Coolant mist is drawn out of a wire saw's hood through a flexible 100 mm hose, and this part connects that hose to the hood's flat 2 mm stainless roof, over a hole of 97.6 mm. The roof's top face lies 2,240 mm above the floor and rises to 2,940 mm when the hood opens, under a ceiling at 3,300 mm, so the part and the bend of the hose share the last 360 mm. It carries only the drag of the hose as the hood travels; the mist is a 5% emulsion with fine magnet swarf, which can ignite if it settles and dries, and the yearly need is 40.

Height is scarce here: whatever the spigot takes is lost to the hose's bend. It is 50 mm tall, which gives the hose and a band clip something to grip and leaves 360 - 50 = 310 mm under the ceiling with the hood up.

It is a plain length of 101.6 x 2 mm stainless tube, sawn square. The 100 mm hose stretches by 1.6% to go over it. Stock tube is already round, so 40 a year need neither rolling nor a seam.

The bore is 101.6 - 2 x 2 = 97.6 mm, the same as the hole in the roof. The tube stands on the sheet with the two edges in line, and condensed mist runs back into the hood instead of leaving swarf on a step.

Tube and roof are both 2 mm 304, so they take the same welding heat. Pickling follows the weld and takes off its heat tint, which passivating alone would leave; passivating then restores the surface there.

CAD program (build123d, mm):

```python
"""Mist spigot. z = 0 is the roof's top face, 2,240 above the floor with the hood shut."""

from collections import namedtuple
from build123d import *

SHEET = 2
MIST_D = 101.6
MIST_H = 50
ADD = Mode.ADD
Bevel = namedtuple("Bevel", "size")  # in place of a corner's radius


def outline(corners):
    """A face through corners (u, v) or (u, v, radius)."""
    with BuildSketch() as sketch:
        Polygon(*[tuple(corner[:2]) for corner in corners], align=None)
        for u, v, edge in [corner for corner in corners if any(corner[2:])]:
            vertex = sketch.vertices().sort_by_distance((u, v, 0))[0]
            if isinstance(edge, Bevel):
                chamfer(vertex, edge.size)
            else:
                fillet(vertex, edge)
    return sketch.sketch


def turned(*profile, mode=ADD, place=Pos()):
    """A body of revolution about z through (diameter, z) or (diameter, z, radius)."""
    section = Plane.XZ * outline([(diameter / 2, *rest) for diameter, *rest in profile])
    revolve(place * section, Axis.Z.located(place), mode=mode)


def ring(outside, inside, zs, mode=ADD):
    turned((inside, zs[0]), (outside, zs[0]), (outside, zs[1]), (inside, zs[1]), mode=mode)


with BuildPart() as spigot:
    ring(MIST_D, MIST_D - 2 * SHEET, (0, MIST_H))

result = spigot.part
```
